We need the socket that a toy robot's wooden leg screws into. Take the body's face as zero, with depth going in.

- Body: beech, with a pocket 22.5 mm across and 8 mm deep. A 16.5 mm hole continues beyond it.
- Leg: right-hand thread, 16 mm outside, 13.5 mm root, 3 mm pitch. Its groove is 0.7 mm wide at the root, with flanks 30° off square. The thread runs from 2.65 to 12.5 mm deep.
- The leg's end face, 24 mm across inside its chamfer, seats at zero.

Children screw the legs in and out by hand, in dry and damp rooms. A sideways push on the foot pulls on the thread with 470 N, and tightening must not turn the part in its pocket. We use 80,000 a year and tooling money is short, so keep the tool simple.

At 80,000 a year this is a moulding. ABS suits it because epoxy bonds to it.

The thread is a single turn of ridge, 358° round. Two straight cores can meet along its crest, so the tool needs no unscrewing core. The ridge opens to 14 mm and is 0.6 mm wide at its crest. That leaves 0.5 mm of play on the diameter and about 0.4 mm along the axis for swollen wood. At its base it is 2.0 mm wide: 470 N over π × 16.5 × 2.0 mm is about 4.5 MPa of shear.

Outside, three ring barbs of 22.6 mm press 0.1 mm tight into the pocket. Epoxy fills the grooves between them and locks the ring in. Two keys, each 12° wide, interrupt the grooves so that the ring can't turn in its glue. A 1 mm radius at the mouth helps a child find the hole.

The part in FreeCAD (millimetres):

```python
"""Liner. The face is at z = 0, and the leg screws in toward +z."""

import math
import FreeCAD as App
import Part
from FreeCAD import Vector

GLUE = 0.1  # play of a glued dowel or moulding, taken off its diameter
ROOTED = 0.2  # how far the ridge and the keys reach into the ring, to join it
POCKET_D = 22.5  # the body's pocket, bored with a Forstner bit
SCREW_HOLE_D = 16.5
INSERT_R = (POCKET_D - GLUE) / 2
PITCH = 3
FLANK = 30
RIDGE_FLAT = 0.6
FLANK_SLOPE = math.tan(math.radians(FLANK))
LINER_L, LINER_OPENING, LINER_MOUTH_R = 8, 14, 1
RIDGE_Z = 1.5  # where the crest's helix, carried back, meets +X; the ridge itself crosses +X one pitch deeper
RIDGE_START, RIDGE_ARC = 2.5, 358  # the depth at which the ridge begins, and how far round it runs
LINER_RIM, RINGS, RING_D, RING_ROOT_D, RING_LAND, RING_BACK, KEY_ARC = 1.5, 3, 22.6, 21, 0.4, 0.2, 12
RIDGE_TURN = 360 * (RIDGE_START - RIDGE_Z) / PITCH
ORIGIN, AXIS = Vector(0, 0, 0), Vector(0, 0, 1)


def half_section(*points):
    """A closed outline of (radius, height) points, to be revolved about Z."""
    corners = [Vector(r, 0, z) for r, z in points]
    return Part.Face(Part.makePolygon(corners + corners[:1]))


def helical(section, radius, z, turns=1):
    """A section that lies on +X, swept along the leg's thread."""
    path = Part.makeHelix(PITCH, turns * PITCH, radius)
    path.translate(Vector(0, 0, z))
    return Part.Wire(path.Edges).makePipeShell([section.OuterWire], True, True)


def thread_form(r_tip, flat, r_base, z, turns=1):
    """A thread's groove or ridge, which is flat wide at its tip and widens toward r_base."""
    wide = flat + 2 * abs(r_base - r_tip) * FLANK_SLOPE
    return helical(half_section((r_tip, z - flat / 2), (r_base, z - wide / 2), (r_base, z + wide / 2), (r_tip, z + flat / 2)), r_tip, z, turns)


step, root = (LINER_L - LINER_RIM) / RINGS, RING_ROOT_D / 2
tooth = [(root, RING_BACK), (root, RING_BACK + RING_LAND), (RING_D / 2, 2 * RING_BACK + RING_LAND), (RING_D / 2, 2 * (RING_BACK + RING_LAND))]
barbs = [(r, LINER_RIM + k * step + z) for k in range(RINGS) for r, z in tooth]
ring = half_section((SCREW_HOLE_D / 2, 0), (INSERT_R, 0), (INSERT_R, LINER_RIM), *barbs, (root, LINER_L), (SCREW_HOLE_D / 2, LINER_L))
# the key ends at the tip of the last barb
key = half_section((root - ROOTED, LINER_RIM), (INSERT_R, LINER_RIM), barbs[-2], (root - ROOTED, barbs[-2][1]))
ridge = thread_form(LINER_OPENING / 2, RIDGE_FLAT, SCREW_HOLE_D / 2 + ROOTED, RIDGE_START, RIDGE_ARC / 360)

# the ring's seam lies under a key, so that the faces between the keys stay whole
liner = ring.rotated(ORIGIN, AXIS, 90).revolve(ORIGIN, AXIS, 360)
mouth = [e for e in liner.Edges if e.BoundBox.ZMax < 0.01 and abs(e.Curve.Radius - SCREW_HOLE_D / 2) < 0.01]
liner = liner.makeFillet(LINER_MOUTH_R, mouth)
joined = [ridge.rotated(ORIGIN, AXIS, RIDGE_TURN)]
for turn in (90, -90):
    joined.append(key.rotated(ORIGIN, AXIS, turn - KEY_ARC / 2).revolve(ORIGIN, AXIS, KEY_ARC))

result = liner.multiFuse(joined).removeSplitter()
Part.show(result)
```
